This is the first gear in the drive of a small robot's wheel, turning at about 4,900 rpm and passing on at most 7.1 mN·m. It sits on a knurled 2.3 mm motor shaft that ends 13 mm above the motor's face, and drives an acetal wheel of module 0.6 with 46 teeth, profile shift -0.3 and 20° pressure angle, whose axis is 17.4 mm away and whose teeth lie from 9.4 to 12.8 mm above that face; the reduction must be 3.83:1. The gear case is closed but may let in fine dust, no tool for cutting gears is at hand, and 120,000 pieces are needed a year.

A ratio of 3.83 to a 46-tooth wheel means 12 teeth. Unshifted, so few would be undercut at the root. A shift of +0.3 just avoids that, since (17 - 12) / 17 = 0.29, and it matches the wheel's -0.3 at the given centre distance.

The tooth force is 7.1 / 3.6 = 2 N, about 3 MPa at the root with a form factor of 0.3. Moulded PA6 carries this easily and runs well against acetal.

The teeth are 3.6 mm long, so they overlap the wheel by 0.1 mm at each end. A 5.6 mm hub adds 3 mm of grip on the shaft and stays inside the 6.06 mm root circle. The bore is 2.22 mm, a press fit, with a small lead-in. Teeth and bore are formed in the same mould half, which keeps them concentric; the gate sits on the hub's end.

CAD program (CadQuery, mm):

```python
"""Wheel pinion. z = 0 is the teeth's end nearer the motor, 9.3 mm above the motor's face; the hub points down to the motor."""

import math
import cadquery as cq

MODULE = 0.6
SMALL = 12
FACE = 3.4
SHIFT = 0.3
MOTOR_SHAFT = 2.3


def polar(r, angle):
    return r * math.cos(math.radians(angle)), r * math.sin(math.radians(angle))


def teeth(module, count, shift):
    """A 20 degree involute gear with 0.1 of backlash to its mate; one tooth points along x."""
    pitch = module * count / 2
    base, root, tip = pitch * math.cos(math.radians(20)), pitch + module * (shift - 1.25), pitch + module * (shift + 1)
    involute = lambda r: math.tan(math.acos(min(base / r, 1))) - math.acos(min(base / r, 1))
    thick = module * (math.pi / 2 + 2 * shift * math.tan(math.radians(20))) - 0.05
    half = lambda r: math.degrees(thick / 2 / pitch + involute(pitch) - involute(r))
    start = max(root, base)
    middle = (start + tip) / 2
    profile = cq.Workplane("XY").moveTo(*polar(start, -half(start)))
    for k in range(count):
        a, b = 360 * k / count, 360 * (k + 1) / count
        profile = (
            profile
            .threePointArc(polar(middle, a - half(middle)), polar(tip, a - half(tip)))
            .lineTo(*polar(tip, a + half(tip)))
            .threePointArc(polar(middle, a + half(middle)), polar(start, a + half(start)))
        )
        gap_end = polar(start, b - half(start))
        if root < base:
            profile = profile.threePointArc(polar(root, (a + b) / 2), gap_end)
        else:
            profile = profile.lineTo(*gap_end)
    return profile.close()


face = FACE + 0.2

hub = cq.Workplane("XY", origin=(0, 0, -3)).circle(5.6 / 2).extrude(4)

result = (
    teeth(MODULE, SMALL, SHIFT)
    .extrude(face)
    .union(hub)
    .faces("<Z")
    .workplane(origin=(0, 0, -3))
    .hole(MOTOR_SHAFT - 0.08)  # pressed on the motor's shaft
    .faces("<Z")
    .edges(cq.selectors.RadiusNthSelector(0))
    .chamfer(0.3)
)
```
